Two of these serve each relay socket, 200,000 a year, taking 17 A from a screw terminal to a relay pin in a dry cabinet. In mm from the octal axis and the flat supports under the part (z 0), the 2.38 pin stands at x 8.06, y 3.34 with its tip at z 5, and must come out by hand at 1.9 to 8.1 N, time after time; at x 14.4, y 18.5 an M3.5 screw clamps two 2.05 wires on the part at 0.8 N·m, drawing a 6.8 × 8.4 nut up against z 0. Insulating walls leave x 10.9 to 17.9 round the screw and, round the pin, the space between y 0.7 and the line y = x − 1, up to z 12 within 11.3 of the axis, z 2.7 within 13.4, and z 0.8 from there to y 14.5; a sleeve of 3.4 radius stands at x 16.5, y 0.

Screw pad, run and pin clip are one piece of 0.8 mm half-hard brass, so no joint lies between wire and pin. It is pierced, trimmed and bent in a progressive die, then tinned. Spring-hard brass would be likely to crack in these bends: their inner radius is 0.7 mm, only 0.9 of the thickness, and that temper needs more than its own thickness. Half-hard strip takes the bends and yields only at about 350 MPa.

Two leaves stand 1.95 mm apart at the grip, and a 2.38 mm pin bends each by about 0.2 mm. That gives an estimated 7 N per leaf, still to be tested. With friction of 0.18 to 0.5 the pin pulls out at 2.5 to 7 N. The stress at the foot of a leaf's bend is 6 × 7 × 9.9 / (3 × 0.8²) = 217 MPa, so the clip springs back. Flared lips open to about 2.9 mm and lead the pin in.

The clip's floor alone has 1.8 × 0.8 = 1.4 mm². One leaf therefore has a long heel, which with its bend raises the section to 3.6 mm². The run is 5 mm wide, or 4 mm²; its corner is cut off to pass the sleeve and keeps about 2.4 mm².

The model, in CadQuery:

```python
"""Outer conductor right."""

from math import radians, sin
import cadquery as cq

PIN_CIRCLE = 17.45
PIN_NEAR = PIN_CIRCLE / 2 * sin(radians(22.5))
BAY_PITCH = 9.6
SCREW_Y = 18.5
OUTER_X = 1.5 * BAY_PITCH
STRIP_T = 0.8
STRIP_R = 0.7  # inside the bends; half-hard brass takes it, spring-hard is likely to crack
STRIP_W = 5
PAD_W, PAD_IN, PAD_OUT, PAD_HOLE = 6.8, 13, 21.5, 3.7
PAD_TAB_W, PAD_TAB_L = 2.2, 1.1
CLIP_FLOOR, CLIP_IN, CLIP_HEEL, HEEL_H, CLIP_GAP = 1.8, 6.8, 13.1, 0.9, 1.95
CLIP_W, CLIP_LEAN, LIP_W, LIP_L, LIP_ANGLE = 3, 4.1, 2.5, 0.8, 30
CLIP_L = ((CLIP_FLOOR - CLIP_GAP) / 2 + STRIP_R) / sin(radians(CLIP_LEAN))


def symmetric(half):
    """An outline from its right half; a corner is x, y and perhaps a radius."""
    return half + [(-x, *rest) for x, *rest in reversed(half)]


def pad_end(middle):
    """Outer end of a screw pad, with the stub of its tie to the strip."""
    half = [(PAD_W / 2, PAD_OUT, 0.5), (PAD_TAB_W / 2, PAD_OUT, 0.4), (PAD_TAB_W / 2, PAD_OUT + PAD_TAB_L)]
    return [(middle + x, *rest) for x, *rest in symmetric(half)]


LEAF = [(0, 0), (0, CLIP_L), (LIP_W, CLIP_L), (CLIP_W, 0)]
HEELED_LEAF = [*LEAF[:3], (CLIP_W, HEEL_H, 0.5), (CLIP_HEEL - CLIP_IN, HEEL_H, 0.4), (CLIP_HEEL - CLIP_IN, 0)]
LIP = [(0, 0), (0, LIP_L, 0.4), (LIP_W, LIP_L, 0.4), (LIP_W, 0)]
FLOOR_IN, FLOOR_OUT, CLIP_OUT = PIN_NEAR - CLIP_FLOOR / 2, PIN_NEAR + CLIP_FLOOR / 2, CLIP_IN + CLIP_W
OUTER_EDGE = OUTER_X - PAD_W / 2
OUTER_RUN = [(CLIP_HEEL, FLOOR_IN), (CLIP_HEEL + 0.5, FLOOR_IN, 0.5), (OUTER_EDGE + STRIP_W, 5.5, 0.5),
             (OUTER_EDGE + STRIP_W, PAD_IN, 0.5), (OUTER_EDGE + PAD_W, PAD_IN, 0.5), *pad_end(OUTER_X),
             (OUTER_EDGE, FLOOR_OUT, 0.5), (CLIP_OUT, FLOOR_OUT)]


def plate(corners, t):
    """A flat sheet on z = 0 from corners."""
    sheet = cq.Workplane("XY").polyline([corner[:2] for corner in corners]).close().extrude(t)
    for x, y, *radius in corners:
        if radius:
            corner = cq.selectors.NearestToPointSelector((x, y, t / 2))
            sheet = sheet.edges("|Z").edges(corner).fillet(radius[0])
    return sheet


def flange(corners, t, radius, angle):
    """A bend and its leg, rising from the edge y = 0 of a sheet that lies on z = 0."""
    centre = t + radius
    bend = (
        cq.Workplane("XZ")
        .rect(corners[-1][0], t, centered=False)
        .revolve(angle, (0, centre), (1, centre))
    )
    return bend.union(plate(corners, t).rotate((0, 0, centre), (1, 0, centre), angle))


def clip_leaf(corners):
    """A leaf that leans in to the pin and ends in a flared lip"""
    centre = STRIP_T + STRIP_R
    lip = (
        flange(LIP, STRIP_T, STRIP_R, LIP_ANGLE)
        .mirror("XY", (0, 0, STRIP_T / 2))
        .translate((0, CLIP_L, 0))
        .rotate((0, 0, centre), (1, 0, centre), 90 + CLIP_LEAN)
    )
    return flange(corners, STRIP_T, STRIP_R, 90 + CLIP_LEAN).union(lip)


def clip():
    """Two leaves on a floor; the long heel of one keeps a full section between them and the run"""
    root = (CLIP_IN, FLOOR_OUT, 0)
    heeled = clip_leaf(HEELED_LEAF).translate(root).mirror("XZ", (0, PIN_NEAR, 0))
    return (
        cq.Workplane("XY", origin=(CLIP_IN, FLOOR_IN, 0))
        .box(CLIP_HEEL - CLIP_IN, CLIP_FLOOR, STRIP_T, centered=False)
        .union(heeled)
        .union(clip_leaf(LEAF).translate(root))
    )


strip = (
    plate(OUTER_RUN, STRIP_T)
    .faces(">Z")
    .workplane(origin=(OUTER_X, SCREW_Y, STRIP_T))
    .hole(PAD_HOLE)
)

result = strip.union(clip())
```
